Behind a motor's rear bearing, one piece must clamp the bearing, keep its grease from the encoder and carry the encoder's board. Datum: the bracket's rear face at z 0, z rearward.

- Bearing: outer ring 72 mm across, in a bore of that size, its rear face at z -2, at worst 0.12 lower. It pushes rearward with up to 860 N. Its inner ring and shield must stay free.
- Bracket: three M4 threads on a 90 mm circle at 90, 210 and 330 degrees.
- Lip seal 20 x 30 x 5 mm; its lip runs on the shaft between z 2.5 and 6.4.
- Glass disc: 60 mm across, spinning at z 14.8 to 15.8; keep dust from it.
- Board: 82 mm across, underside 19.5 mm behind the bearing ring's rear face within 0.05, so at z 17.5, or up to 0.12 lower with a narrow ring. On a 72 mm circle it has M3 screws at 30, 150 and 270 degrees and 3 mm dowels at 0 and 180.
- Cover: slides over the base with a 99 mm bore.
- 5,000 a year.

So many seats about one axis suit a single die casting in A380, with spigot, rim and seal seat turned in one clamping.

A 71.96 mm spigot, 2.3 mm long, presses on the bearing's outer ring alone; inside it a 63 mm recess clears the rest. The base thus stands 0.3 mm off the bracket, so the screws clamp even a ring that is 0.12 mm narrow. The push adds 860 / 3 = 287 N to each M4 screw.

The plate is 6 mm thick, and its 98.9 mm rim centres the cover. The seal sits in a hub with a 25 mm lip behind it.

A wall of 68 mm outside surrounds the disc with over 1.3 mm to spare, and ends 0.5 mm under the board. The five posts merge with its outside, away from the disc. Their tops are milled, 19.5 mm from the spigot's end, since they set the height of the board. The dowel holes are 2.98 mm, a press fit.

The model, in build123d:

```python
"""Encoder base. Clamps the rear bearing's outer ring, holds the seal, carries the board, and pilots the cover.

The part's z 0 is the plate's front face, 0.3 mm behind the bracket's rear face; z points rearward.
Names that end in _Z are places along the motor, from its mounting face.
"""

import functools
import math
from build123d import *

BODY_L = 295
LEAD_IN = 0.5
DRAFT = 1.5                     # degrees; the posts have twice that
FIT = 0.1                       # play of the rim in the cover, taken off the rim
PLATE_T = 12
BRACKET_Z = BODY_L - PLATE_T
REAR_BEARING, REAR_BEARING_Z = (35, 72, 17), 327
CLAMP_GAP = 0.3                                                 # the base stands on the bearing's outer ring, clear of the bracket; a ring may be 0.12 narrow
CUP_L = 63
BASE_PCD = 90
ENCODER_Z = BRACKET_Z + CUP_L
BASE_D, BASE_T, BASE_RECESS_D, BASE_RECESS, BASE_PLAY = 99, 6, 63, 3, 0.04
BASE_Z = ENCODER_Z + CLAMP_GAP
REAR_SEAL, REAR_SEAL_HUB_D, REAR_SEAL_LIP = (20, 30, 5), 37, (25, 1.5)      # DIN 3760; it keeps dust and the bearing's grease from the optics
BOARD_PCD = 72
BOARD_Z = 363.5
BOARD_HIGH = BOARD_Z - BASE_Z
BOARD_ANGLE, POST_D, SHROUD_D, SHROUD_T = 30, 7.5, 68, 2.5      # the posts stand on the outside of the shroud, clear of the disc
BOARD_PIN_D = 3
BOARD_PIN_IN = 5.5
BOARD_PIN_HOLE = BOARD_PIN_D - 0.02
THREADS = {3: (0.5, 2.5, 3.4), 4: (0.7, 3.3, 4.5), 5: (0.8, 4.2, 5.5), 6: (1, 5, 6.6), 8: (1.25, 6.8, 9), 10: (1.5, 8.5, 11), 12: (1.75, 10.2, 13.5), 16: (2, 14, 17.5)}
DRILL_ANGLE = 140
TAP_BOARD = (3, 7.5)
DOWN = (Align.CENTER, Align.CENTER, Align.MAX)


def tan(degrees):
    return math.tan(math.radians(degrees))


def polar(radius, degrees):
    return radius * math.cos(math.radians(degrees)), radius * math.sin(math.radians(degrees))


def circle_of(pcd, count, first=0):
    return [polar(pcd / 2, first + 360 * k / count) for k in range(count)]


def chamfered(points):
    """Corners (a, b), or (a, b, size) for a chamfered one, as plain points."""
    out = []
    for before, p, after in zip(points[-1:] + points[:-1], points, points[1:] + points[:1]):
        for q in (before, after) if len(p) > 2 else ():
            f = p[2] / math.dist(p[:2], q[:2])
            out.append((p[0] + (q[0] - p[0]) * f, p[1] + (q[1] - p[1]) * f))
        out += [p] * (len(p) == 2)
    return out


def half_section(points, rounds=()):
    """A section to revolve about z, from (radius, z) corners; rounds: (index of a corner, radius)."""
    with BuildSketch(Plane.XZ) as section:
        with BuildLine():
            Polyline(chamfered(points), close=True)
        make_face()
        for index, radius in rounds:
            fillet(section.vertices().sort_by_distance(points[index])[0], radius)
    return section.sketch


def drill_depth(size, depth):
    """Depth of the tap drill's full diameter under a blind thread."""
    return math.ceil(depth + 2.5 * THREADS[size][0])


@functools.cache
def tapped_hole(size, depth):
    """A blind thread that goes down from z = 0, with its tap drill's end."""
    core, end = THREADS[size][1] / 2, drill_depth(size, depth)
    with BuildPart() as hole:
        revolve(half_section([(0, 0), (size / 2, 0), (size / 2, -depth), (core, -depth), (core, -end), (0, -end - core / tan(DRILL_ANGLE / 2))]), Axis.Z)
    return hole.part


BASE_SCREWS = circle_of(BASE_PCD, 3, 90)
BOARD_SCREWS = circle_of(BOARD_PCD, 3, BOARD_ANGLE)
BOARD_PINS = circle_of(BOARD_PCD, 2)
BASE_SPIGOT_L = BASE_Z - REAR_BEARING_Z - REAR_BEARING[2]
REAR_SEAL_FLOOR = BASE_RECESS + REAR_SEAL[2]


def board_posts(stock=0):
    with BuildPart() as posts:
        with BuildSketch(Plane.XY.offset(BASE_T)):
            with Locations(BOARD_SCREWS + BOARD_PINS):
                Circle(POST_D / 2 + 0.7)
        extrude(amount=BOARD_HIGH - BASE_T + stock, taper=2 * DRAFT)
    return posts.part


def shroud():
    """Corners of the wall that keeps dust from the disc; it ends under the board."""
    r, top = SHROUD_D / 2, BOARD_HIGH - 0.5
    return [(r + 0.6, BASE_T), (r, top), (r - SHROUD_T, top), (r - SHROUD_T - 0.7, BASE_T)]


def rear_seal_hub():
    """Corners of the outside of the hub that holds the seal."""
    return [(REAR_SEAL_HUB_D / 2 + 0.3, BASE_T), (REAR_SEAL_HUB_D / 2, REAR_SEAL_FLOOR + REAR_SEAL_LIP[1])]


spigot, r, seat, lip = (REAR_BEARING[1] - BASE_PLAY) / 2, (BASE_D - FIT) / 2, REAR_SEAL[1] / 2, REAR_SEAL_LIP[0] / 2
with BuildPart() as base:
    revolve(half_section([(seat, BASE_RECESS, LEAD_IN), (BASE_RECESS_D / 2, BASE_RECESS), (BASE_RECESS_D / 2 + 0.4, -BASE_SPIGOT_L), (spigot, -BASE_SPIGOT_L, 0.3), (spigot, 0), (r, 0),
                          (r, BASE_T, LEAD_IN), *shroud(), *rear_seal_hub(), (lip, REAR_SEAL_FLOOR + REAR_SEAL_LIP[1]), (lip, REAR_SEAL_FLOOR), (seat, REAR_SEAL_FLOOR)],
                         [(1, 1), (7, 1), (10, 1), (11, 1)]), Axis.Z)
    add(board_posts())
    with Locations(BASE_SCREWS):
        Hole(THREADS[4][2] / 2)
    with Locations([(x, y, BOARD_HIGH) for x, y in BOARD_SCREWS]):
        add(tapped_hole(*TAP_BOARD), mode=Mode.SUBTRACT)
    with Locations([(x, y, BOARD_HIGH) for x, y in BOARD_PINS]):
        Cylinder(BOARD_PIN_HOLE / 2, BOARD_PIN_IN, align=DOWN, mode=Mode.SUBTRACT)

result = base.part
```
